Behind this door are a vehicle's battery and electrics. Datum: the deck (z = 0), the opening's middle (y = 0), and the cabinet's outer face, with which the door lies flush.
- Opening: 404 mm wide, from the deck to z = 967.5, in 1.5 mm sheet.
- Hinge axis: 8 mm behind the face at y = 191.5. The cabinet's lugs, 5 mm thick, reach in from behind with undersides at z = 135 and 835. The door's own two lugs, made apart, are welded behind its face and lie on top of these. The door swings 105 degrees.
- Flush lock at y = -155, z = 480: body for a 22 x 80 cut-out, frame 28 x 88.
- Foam strip along y = -197, free surface 13 mm behind the face; press it by 1 mm.
- The battery stands 22 mm behind the face. Above it, away from the door's edges, cables come within 5.5 mm of the face.
- It must not flap or drum. Indoors; 150 a year.

I fold a pan from 1.5 mm DC01 sheet, 399 x 962 mm, which leaves 2.5 mm at the sides and 3 mm over the deck. All four edges turn in. That stiffens a thin sheet without ribs, which the cables leave little room for.

The foam sets the flange's depth: at 14 mm its edge presses the strip by 1 mm, and the door doesn't rattle.

The hinge leaves the bend free. The opening's edge lies 10.5 mm aside of the axis and, being 1.5 mm sheet, at least 6.5 mm ahead of it: 12.3 mm away. Even a square corner, 8 mm away both ways, would sweep only 11.3 mm; with a 3 mm outside radius it sweeps 10.1 and passes.

On the hinge side the flange has two gaps, 11 mm high, where the cabinet's lugs reach in. The lock's 22 x 80 cut-out is made in the flat blank. Folding suits this number, as no press tool is needed.

The part in CadQuery (millimetres):

```python
"""Plain door. Its face is x = 0, and z = 0 is the floor, 195 mm under the deck."""

import cadquery as cq

SKIN_T = 1.5
DOOR_W = 399
DOOR_Z = (198, 1160)
DOOR_D = 14
HINGE_Z = (330, 1030)
LUG_T = 5
LOCK_Y = -155
LOCK_Z = 675
LOCK_CUT = (22, 80)

half, r = DOOR_W / 2, 2 * SKIN_T
door_h = DOOR_Z[1] - DOOR_Z[0]
mid_z = (DOOR_Z[0] + DOOR_Z[1]) / 2


def rounded(depth, width, height, axis, radius):
    """A block from the back of the door, its two front edges along the axis rounded."""
    return (
        cq.Workplane("XY", origin=(-DOOR_D, 0, mid_z))
        .box(depth, width, height, centered=(False, True, True))
        .edges(f"|{axis} and >X")
        .fillet(radius)
    )


# face with the two side flanges
sides = rounded(DOOR_D, DOOR_W, door_h - 2 * r, "Z", r).cut(
    rounded(DOOR_D - SKIN_T, DOOR_W - 2 * SKIN_T, door_h - 2 * r, "Z", SKIN_T)
)

# face with the bottom and top flanges
ends = rounded(DOOR_D, DOOR_W - 2 * r, door_h, "Y", r).cut(
    rounded(DOOR_D - SKIN_T, DOOR_W - 2 * r, door_h - 2 * SKIN_T, "Y", SKIN_T)
)

pan = sides.union(ends)

for z in HINGE_Z:  # the frame's lugs reach in here
    pan = pan.cut(
        cq.Workplane("XY")
        .box(DOOR_D, r, LUG_T + 6)
        .translate((-DOOR_D / 2, half - r / 2, z + LUG_T / 2))
    )

pan = pan.cut(
    cq.Workplane("XY").box(4 * SKIN_T, *LOCK_CUT).translate((0, LOCK_Y, LOCK_Z))
)

result = pan
```
